A jib boom hangs from its post by a sloping tie, and this is the tie's long middle member. At its outer end sits an eye piece with a 40 mm spigot, 25 mm long; at its inner end a threaded plug with a 40 mm spigot, 30 mm long. Their shoulders are 1,489 mm apart. The pull is 34 kN with the rated load at full reach, and about 54 kN if the lifting frame snags. Stretch matters: each millimetre lowers the trolley by about 9 mm. The tie works indoors and 150 are needed a year.

The job is pure tension over a plain length, so a sawn tube is enough, with its ends bored where they are tight. I choose S355 tube of 48.3 × 4 mm. Its nominal bore of 40.3 mm leaves 0.3 mm to spare over both 40 mm spigots, which centres the end pieces for welding. Structural tube isn't held that closely: a wall 10% too thick takes 0.8 mm off the bore, and a welded tube also has a seam inside. Wherever a spigot won't enter, that end is bored to 40.3 mm, 32 mm deep, before welding.

The section is 557 mm². At 34 kN the stress is 61 MPa, and at 54 kN it is 97 MPa, well under the steel's 355 MPa.

Stretch is 34,000 × 1,489 / (210,000 × 557) = 0.43 mm. That lowers the trolley by about 4 mm. A solid bar of the same area would be as stiff in tension, but only 27 mm thick, so it would sag more under its own weight and need sockets instead of spigots.

Both ends are cut square at 1,489 mm and carry no cross holes.

The part in build123d (millimetres):

```python
"""Tie tube."""

import math
from build123d import *

TIE_D, TIE_WALL = 48.3, 4
TIE_OUT, TIE_IN = (2050, 2994), (76, 3213)  # its two pins
TIE_COLLAR = 10
EYE_L = 72
PLUG_AT = 415
TIE_L = math.dist(TIE_OUT, TIE_IN)
TIE_TUBE_L = TIE_L - PLUG_AT - TIE_COLLAR - EYE_L
UP = (Align.CENTER, Align.CENTER, Align.MIN)
CUT = Mode.SUBTRACT


def disc(d, z0, z1, mode=Mode.ADD):
    with Locations((0, 0, z0)):
        Cylinder(d / 2, z1 - z0, align=UP, mode=mode)


outside = TIE_D
bore = TIE_D - 2 * TIE_WALL
length = TIE_TUBE_L

with BuildPart() as p:
    disc(outside, 0, length)
    disc(bore, 0, length, CUT)

result = p.part
```
